Purpose: keep a sliding shoe seated on a 12 mm hardened, hard-chromed steel rod without rattle. The shoe's upper jaw rests on the rod, and your part pulls it down from below with about 6 N while the shoe slides 300 mm back and forth by hand.

Take the rod's axis as datum, y across the rod, z up. The part lies against the floor of a channel in the shoe, at z -5.6; the rod's underside is at z -6.0. The channel is 21 mm wide along the rod and runs from y -8 to y 25. Two M3 screws with 7 mm washers come from below at y 20, 12 mm apart.

The rod may wander 1 mm sideways. If the shoe is lifted, a lower jaw stops it after another 0.1 mm. Iron dust, damp air, some oil. Five a year.

The rod stands 0.4 mm below the channel's floor, so a flat leaf is bent by that much as soon as it is screwed in. It needs no forming, only a laser-cut outline. Phosphor bronze is springy, doesn't rust and runs well on a hard rod.

The free length is 16.5 mm, from the washers' edge to the rod. With a width of 20 mm and a thickness of 0.5 mm, the force is 110,000 x 20 x 0.5³ x 0.4/(4 x 16.5³) = 6.1 N. The stress is about 120 MPa, and 150 MPa with the shoe lifted onto its lower jaw, which is low for a spring.

The leaf reaches 4 mm past the rod's axis, so it still bears when the rod wanders. It has 0.5 mm of room on each side in the channel. Two 3.4 mm holes take the screws.

The part in CadQuery (millimetres):

```python
"""Shoe spring.

y = 0 is the rod's axis, and z = 0 is the leaf's underside, 6.1 below that axis.
The constants count from the machine's origin: REAR_Y is the rod's axis, CARRIAGE_X the shoe's middle.
"""

import cadquery as cq

CLEAR = {3: 3.4, 4: 4.5, 5: 5.5, 6: 6.6}
REAR_Y = -70
CARRIAGE_X = 195
SHOE_Y = (-78, -45)
SHOE_SCREW_Y = -50
SHOE_SCREWS = [(CARRIAGE_X + dx, SHOE_SCREW_Y) for dx in (-6, 6)]
LEAF_W = 20
LEAF_T = 0.5
LEAF_TIP = -74

result = (
    cq.Workplane("XY", origin=(0, LEAF_TIP - REAR_Y, 0))
    .box(LEAF_W, SHOE_Y[1] - LEAF_TIP, LEAF_T, centered=(True, False, False))
    .edges("|Z")
    .fillet(1)
    .cut(
        cq.Workplane("XY")
        .pushPoints([(x - CARRIAGE_X, y - REAR_Y) for x, y in SHOE_SCREWS])
        .circle(CLEAR[3] / 2)
        .extrude(LEAF_T)
    )
)
```
